This part holds the motor of a flooded boat thruster in the middle of its duct and carries the shaft's bearings. z runs aft from the part's own front face.

- Stator: 30 mm outside, 12 mm bore, 20 mm long, starting at z 8, bonded with 0.15 mm of glue. The air gap to the magnets is 0.5 mm, so it must run true.
- Rotor: 37 mm outside, from z 9 aft. The propeller's hub, 42 mm outside, turns round it from z 14.
- Two flanged bushes, 7 mm outside: one from the front face, one from z 29.
- Duct: four pockets at 45° to the vertical, 7.4 mm wide, open forward, to radius 43.5 and z 18. Radial 2.9 × 9.5 tapping screws at z 13, heads seated at radius 46.
- In front: a 42 mm hub, held by two M3 screws 15 mm either side of the shaft.
- Motor lead: 6 mm, 12.5 mm above the shaft.
- Loads: 39 N along the shaft, 0.5 N m about it.
- Under water; 20 a year.

Everything here hangs on one axis, so stator and bushes share one tube. It is 11.7 mm outside, which leaves the glue line in the stator's bore, and 29 mm long. A shoulder at z 8 sets the stator's position. Both bush seats are reamed to 7 mm in a single pass, so they line up whatever the print's accuracy. The program draws the bore as it is printed, at 6.5 mm, which leaves the reamer 0.25 mm a side; printed at the finished 7 mm, it would leave the reamer nothing to cut.

The tube grows from a 6 mm wall, 42 mm across to match the hub in front. The wall holds the M3 inserts and a 6.6 mm hole for the lead. A skirt runs aft to z 13 and overlaps the rotor's front edge with 0.8 mm of clearance, which shields the gap from weed.

Four arms, 3.6 mm thick, sweep back to 7 mm wide pads in the duct's pockets. The loads are small: about 10 N along the shaft and 3 N round it per arm. The pads have drilled pilots, in which the screws bite for nearly 7 mm.

PA12, printed, makes tube, skirt and arms one piece.

CAD program (FreeCAD, mm):

```python
"""Stator base. z runs aft from its front face, and x is up."""

import FreeCAD as App
import Part
from FreeCAD import Vector

PORT, STARBOARD = 1, -1
SIDES = (PORT, STARBOARD)
HUB_R, BASE_T, SKIRT_R, SKIRT_Z, TUBE_D, TUBE_Z, BUSH_D = 21, 6, 19.3, 13, 11.7, 29, 7
REAMING = 0.5  # the bore is printed this much under BUSH_D, then reamed right through
STATOR_Z = 8
ARM_ANGLES, ARM_R, ARM_W, ARM_Z, ARM_SEAT, ARM_PILOT, ARM_PILOT_L = (45, 135, 225, 315), 43.3, 7, 13, 46, 2.3, 10.5
NOSE_SCREW_R = 15
LEAD_R = 12.5
LEAD_HOLE = 6.6

ORIGIN, Z_AXIS = Vector(0, 0, 0), Vector(0, 0, 1)


def polygon(points, y=0):
    """A face through (x, z) points, square to y."""
    points = [Vector(x, y, z) for x, z in points]
    return Part.Face(Part.makePolygon(points + points[:1]))


# wall, skirt round the rotor, and the tube that carries the stator
bore, tube = (BUSH_D - REAMING) / 2, TUBE_D / 2
profile = polygon([(bore, 0), (HUB_R, 0), (HUB_R, SKIRT_Z), (SKIRT_R, SKIRT_Z), (SKIRT_R, BASE_T), (tube + 1.5, BASE_T), (tube + 1.5, STATOR_Z), (tube, STATOR_Z),
                   (tube, TUBE_Z - 0.5), (tube - 0.5, TUBE_Z), (bore, TUBE_Z)])
base = profile.revolve(ORIGIN, Z_AXIS, 360)

# swept arms
arm = polygon([(HUB_R - 1, 0.5), (ARM_R - 7, ARM_Z - 4.5), (ARM_R - 7, ARM_Z + 4.5), (HUB_R - 1, SKIRT_Z - 0.5)], y=-1.8).extrude(Vector(0, 2 * 1.8, 0))
pad = Part.makeBox(9, ARM_W, 10, Vector(ARM_R - 9, -ARM_W / 2, ARM_Z - 5))
base = base.multiFuse([s.rotated(ORIGIN, Z_AXIS, angle) for angle in ARM_ANGLES for s in (arm, pad)]).removeSplitter()

pilot = Part.makeCylinder(ARM_PILOT / 2, ARM_PILOT_L, Vector(ARM_SEAT, 0, ARM_Z), Vector(-1, 0, 0))
holes = [pilot.rotated(ORIGIN, Z_AXIS, angle) for angle in ARM_ANGLES]
holes += [Part.makeCylinder(2, BASE_T, Vector(0, s * NOSE_SCREW_R, 0)) for s in SIDES]
holes.append(Part.makeCylinder(LEAD_HOLE / 2, BASE_T, Vector(LEAD_R, 0, 0)))

result = base.cut(holes)
Part.show(result)
```
